A welding robot stands on a pedestal, and this is the plate it is bolted to. All positions are from the plate's centre. The robot's foot is 300 mm square and touches only on four corner pads, which begin 92 mm from both centre lines; elsewhere it is relieved by 5 mm. Four M16 × 40 screws come down through the 20 mm foot and 3 mm washers at ±130 mm, and two 12 mm locating pins stand at (−138, 104) and (138, −104). Below, the plate is welded to a 222 mm square tube with a 6.35 mm wall. The arm's peak tilting moment is about 3,000 N m. The seats must be flat in the finished pedestal. Yearly need: 300.

Welding will pull this plate out of flat, so the seats are made afterwards. I laser-cut a 304 mm square from 19.05 mm S235, weld it to the tube, then mill two strips down to 18 mm. They start 88 mm from the middle and so take in all four pads. The band left between them stands 1.05 mm high, well inside the foot's 5 mm relief.

The screws lie outside the tube, so their threads can run right through the plate. An M16 × 40 reaches 17 mm into it, about one diameter. With the arm square to the plate, two screws share the pull, 3,000 / 0.26 / 2 ≈ 6 kN each. The worst case is the arm out over a corner, where the screw opposite takes 3,000 / 0.37 ≈ 8 kN; the thread holds that easily. The pin holes are reamed 13 mm deep. An 80 mm hole in the centre vents the tube. Four 9 mm holes inside the tube's outline are for clamping on the mill.

The part in OpenSCAD (millimetres):

```openscad
// Top plate.

$fn = 96;

eps = 0.01;

STOCK = 2.5;  // skim clears this and 3 more above a face
PLATE_CHAMFER = 0.5;

function grid(us, vs) = [for (u = us, v = vs) [u, v]];
function both(size) = [-size, size];

PLATE_CLAMPS = grid(both(70), both(50));  // holes that hold the plate on the mill; they lie inside the column
TOP_PLATE = 304;
TOP_STOCK = 19.05;
TOP_T = 18;
TOP_LAND = 88;  // the two strips under the robot's feet are milled flat after welding
TOP_CORNER = 6;
TOP_VENT = 40;
FOOT_BOLTS = grid(both(130), both(130));
FOOT_PINS = [[-138, 104], [138, -104]];


// Holes that open upward, on the face at level.
module drill(level, spots, d, depth, through = false) {
    bottom = level - depth - (through ? eps : 0);
    for (spot = spots)
        translate([spot[0], spot[1], bottom])
            cylinder(d = d, h = level + eps - bottom);
}

// Takes the stock off a strip of the top face, from TOP_LAND outward.
module skim(height = STOCK + 3) {
    translate([-TOP_PLATE, TOP_LAND, 0])
        cube([2 * TOP_PLATE, TOP_PLATE - TOP_LAND, height]);
}

module top_plate_blank() {
    top_chamfer = PLATE_CHAMFER + TOP_STOCK - TOP_T;
    difference() {
        hull()
            for (corner = grid(both(TOP_PLATE / 2 - TOP_CORNER), both(TOP_PLATE / 2 - TOP_CORNER)))
                translate([corner[0], corner[1], -TOP_T]) {
                    cylinder(r1 = TOP_CORNER - PLATE_CHAMFER, r2 = TOP_CORNER, h = PLATE_CHAMFER);
                    translate([0, 0, TOP_STOCK - top_chamfer])
                        cylinder(r1 = TOP_CORNER, r2 = TOP_CORNER - top_chamfer, h = top_chamfer);
                }
        // vents the column
        translate([0, 0, -TOP_T - eps])
            cylinder(r = TOP_VENT, h = TOP_STOCK + 2 * eps);
    }
}

difference() {
    top_plate_blank();
    for (side = [0, 180])
        rotate([0, 0, side])
            skim();
    drill(TOP_STOCK - TOP_T, PLATE_CLAMPS, 9, TOP_STOCK, through = true);
    drill(0, FOOT_BOLTS, 16, TOP_T, through = true);  // tapped M16
    drill(0, FOOT_PINS, 12, 13);  // reamed
}
```
